Twelve of these carry the electrical connectors in the six arm joints of a drone, one in each half of a joint; that makes 2,400 a year. Each is glued into a 48 mm bore at least 5 mm long, against its end face, which is the datum; the glue holds it when the connectors are pulled apart. A 2.5 mm pin stands inward from the bore, 2.5 mm behind the face, and sets the angle. With the joint closed the two faces are 15.5 mm apart, and the mated connectors take up 12.5 mm of that. A connector has a body of 10 x 22 mm reaching 3 mm behind its flange, and two 2.2 mm screws at ±15 mm, on a line square to the pin. In one half of the joint it must be free to shift 0.5 mm each way; there the screws clamp two headed bushes, 3.6 mm across in 4.6 mm holes of its flange, and leave it loose. The room in front is a 54 mm bore, into which a key pin stands to 25.75 mm from the axis; the arm's insert passes under its tip. Parts must insulate the 50.4 V of a full battery.

One moulding should serve both halves of the joint, and 2,400 a year pay for its mould. Glass-filled PA6 insulates and stays stiff in a thin disc.

A flange 51 mm across and 1.5 mm thick bears on the end face; two of them fill the 3 mm that the connectors leave. Its rim clears the key pin by 0.25 mm. Behind it a skirt of 47.9 mm, 6 mm deep with a 1.5 mm wall, centres the piece. A notch 2.6 mm wide in the skirt takes the pin.

The opening is 11 x 23 mm, which gives a connector its 0.5 mm of float all round. Two bosses 4 mm deep behind the flange make 5.5 mm of nylon for each thread-forming screw, with 1.8 mm holes. The skirt has 0.6° of draft and the roots of skirt and bosses a 0.5 mm radius.

The part in CadQuery (millimetres):

```python
"""Contact insert. Its flange bears on z = 0; the notch in its skirt takes the pin that clocks it."""

import math
import cadquery as cq

WALL = 1.5
PILOT_HOLE = 1.8  # for thread-forming screws of 2.2
SEAT_D = 48
INSERT_D, INSERT_T, INSERT_SKIRT, INSERT_PLAY = 51, 1.5, 6, 0.1
INSERT_PIN_D = 2.5
CONNECTOR = (10, 22)
CONNECTOR_SCREWS = 15
CONNECTOR_FLOAT = 0.5
CONNECTOR_SCREW_SPOTS = [(0, -CONNECTOR_SCREWS), (0, CONNECTOR_SCREWS)]
DRAFT, ROOT_ROUND = 0.6, 0.5  # draft of skirt and notch; radius at the roots of skirt and bosses


def tan(angle):
    return math.tan(math.radians(angle))


r, lean = (SEAT_D - INSERT_PLAY) / 2, INSERT_SKIRT * tan(DRAFT)
body = (
    cq.Workplane("XZ")
    .polyline([(0, 0), (r - WALL, 0), (r - WALL + lean, -INSERT_SKIRT), (r - lean, -INSERT_SKIRT), (r, 0),
               (INSERT_D / 2, 0), (INSERT_D / 2, INSERT_T), (0, INSERT_T)])
    .close()
    .revolve(360, (0, 0, 0), (0, 1, 0))
)

boss = cq.Solid.makeCone(2.4, 2.5, 4, pnt=cq.Vector(0, 0, -4))
for x, y in CONNECTOR_SCREW_SPOTS:
    body = body.union(cq.Workplane(obj=boss).translate((x, y, 0)))
body = (
    body.edges("%CIRCLE")
    .filter(lambda e: abs(e.Center().z) < 0.01 and e.radius() < r - 1)
    .fillet(ROOT_ROUND)
)

half_notch = (INSERT_PIN_D + INSERT_PLAY) / 2
notch = (
    cq.Workplane("YZ", origin=(r - 2 * WALL, 0, 0))
    .polyline([(-half_notch, 0), (half_notch, 0),
               (half_notch + lean, -INSERT_SKIRT), (-half_notch - lean, -INSERT_SKIRT)])
    .close()
    .extrude(4 * WALL)
)
body = body.cut(notch)

body = (
    body.faces(">Z")
    .workplane(origin=(0, 0, 0))
    .pushPoints(CONNECTOR_SCREW_SPOTS)
    .hole(PILOT_HOLE)
)

opening = (
    cq.Workplane("XY")
    .rect(CONNECTOR[0] + 2 * CONNECTOR_FLOAT, CONNECTOR[1] + 2 * CONNECTOR_FLOAT)
    .extrude(INSERT_T)
    .edges("|Z")
    .fillet(2)
)

result = body.cut(opening)
```
